Each jaw of a small gripper needs a target for an inductive switch, and the same piece should keep the jaw's roller cage from sliding out. Datum: the M2 screw on the jaw's end face; x points away from the jaw.

The switch is 4 mm in diameter and stands upright, its axis at about x = 3.5 at mid-stroke and 1.3 mm toward the housing wall from the screw. It will be set 0.3 mm below your lowest face. Nothing may reach lower than the jaw's underside, 3.75 mm below the screw. The jaw moves 1 mm either way in x, and the signal should change around the middle.

The cage's edge lies 1.7 to 2.3 mm from the screw on the wall's side; the wall is at 2.4 mm. A lip on the jaw, 4.1 mm above the screw, overhangs the face by 0.5 mm. Two per gripper makes 4,000 a year.

An inductive switch has its full range only on magnetic steel, so the flag is ferritic stainless 430, which also needs no coating. It is cut by laser from 0.5 mm sheet and bent once.

The upright part is 4.2 mm wide and 7.5 mm high, with a 2.2 mm hole for the screw. It covers 0.4 mm of the cage's edge, and its top lies 0.1 mm under the jaw's lip, which keeps it from turning.

At the bottom a foot runs out flat to x = 3.6. Its tip is thus over the switch's axis at mid-stroke: 1 mm one way uncovers more of the switch, 1 mm the other way covers it. Because the foot slides past the switch's face instead of moving toward it, the 0.3 mm gap stays constant and the jaw cannot strike the switch. The underside is 3.5 mm below the screw, above the jaw's own.

The part in OpenSCAD (millimetres):

```openscad
// Switch flag. The origin is on the screw's axis, at the jaw's end face; z points away from the jaw (the brief's x), and y is up.

$fn = 96;
eps = 0.01;

M2_CLEAR = 2.2;
CAM_Y = 3.3;
PLATE_OUT = 5.4;
PLATE_T = 0.5;
PLATE_R = 0.6;
PLATE_BELOW = 3.5;  // from its screw; the jaw's lip keeps it from turning
PLATE_ABOVE = 4;
FLAG_W = 2 * (PLATE_OUT - CAM_Y);  // end plates with a foot, whose tip crosses the switch's axis at mid-stroke
FLAG_L = 3.6;
FLAG_BEND = 0.5;

foot = PLATE_T - PLATE_BELOW;

// What rounding takes off a corner at the origin, with the part towards -x and -y
module corner(r) {
    translate([-r, -r])
        difference() {
            square(r + eps);
            circle(r);
        }
}

module section() {
    difference() {
        offset(r = -FLAG_BEND) offset(delta = FLAG_BEND)
            polygon([
                [-PLATE_BELOW, 0], [PLATE_ABOVE, 0], [PLATE_ABOVE, PLATE_T],
                [foot, PLATE_T], [foot, FLAG_L], [-PLATE_BELOW, FLAG_L]
            ]);
        translate([-PLATE_BELOW, 0])
            rotate(180)
                corner(FLAG_BEND + PLATE_T);
    }
}

module flag() {
    difference() {
        rotate([90, 0, 90])
            linear_extrude(FLAG_W, center = true)
                section();

        for (side = [0, 1])
            mirror([side, 0, 0]) {
                // plate's top corners
                translate([FLAG_W / 2, PLATE_ABOVE, -eps])
                    linear_extrude(PLATE_T + 2 * eps)
                        corner(PLATE_R);
                // foot's tip corners
                translate([FLAG_W / 2, foot + eps, FLAG_L])
                    rotate([90, 0, 0])
                        linear_extrude(PLATE_T + 2 * eps)
                            corner(PLATE_R);
            }

        // screw hole
        translate([0, 0, -eps])
            cylinder(h = PLATE_T + 2 * eps, r = M2_CLEAR / 2);
    }
}

flag();
```
